- Carries one stem of a vacuum valve's disc in the steel body; 6,000 a year.
- Distances run along the stem from the pipe's axis.
- Stem: 11.9 mm diameter, polished steel, turning 90° by hand. The ramps of its drive flats begin at 38.3 mm.
- Body channel: 14 mm diameter, split lengthwise and closed round the part. A square shoulder faces the pipe at 28 mm; inside it the room is 22 x 17.2 mm.
- Rubber seat: ends at 24 mm in a 17 mm round recess, and needs firm backing there.
- The part must not creep along the stem.
- Radial load: 50 N in vacuum service, 498 N with 10 bar on the disc.
- -30 to 150 °C, outside the seal, with a film of PFPE grease.

At 150 °C acetal is out, and PTFE runs on steel even when the grease has gone. It is turned, bored and parted from rod in one set-up.

The 14 mm outside fills the channel and the 12 mm bore leaves 0.1 mm on the stem, so the wall is 1 mm. The part runs from 24 to 36.5 mm, stopping 1.8 mm short of the drive flats' ramps. The flange has play in its room, so steel backs only the 8.5 mm beyond it. There the worst load presses with 498 / (12 x 8.5) = 4.9 MPa, and vacuum service with a tenth of that. Plain PTFE bears about 3.4 MPa as a bearing, and less when hot: enough for vacuum service, but with 10 bar on the disc the wall would slowly squeeze out. So the part as drawn misses that load, and the rod must change to carbon-filled PTFE, which bears about 17 MPa cold and is gentle to the polished stem.

A flange 17 mm across and 4 mm thick fills the space between rubber and shoulder. It backs the seat and stops the bush from moving along the stem. The bore's edges have 0.3 mm chamfers, so that it starts easily on the stem.

The model, in CadQuery:

```python
"""Bush. z = 0 is the flange's face on the rubber, 24 mm from the pipe's axis; +z points away from the pipe."""

import cadquery as cq

EDGE = 0.3
BUSH_D = 14
BUSH_BORE = 12
BUSH_L = 12.5
FLANGE_D, FLANGE_L = 17, 4

bush = (
    cq.Workplane("XY")
    .circle(BUSH_D / 2)
    .extrude(BUSH_L)
    .union(cq.Workplane("XY").circle(FLANGE_D / 2).extrude(FLANGE_L))
    .faces(">Z")
    .workplane()
    .hole(BUSH_BORE)
    .edges(cq.selectors.RadiusNthSelector(0))
    .chamfer(EDGE)
)

result = bush
```
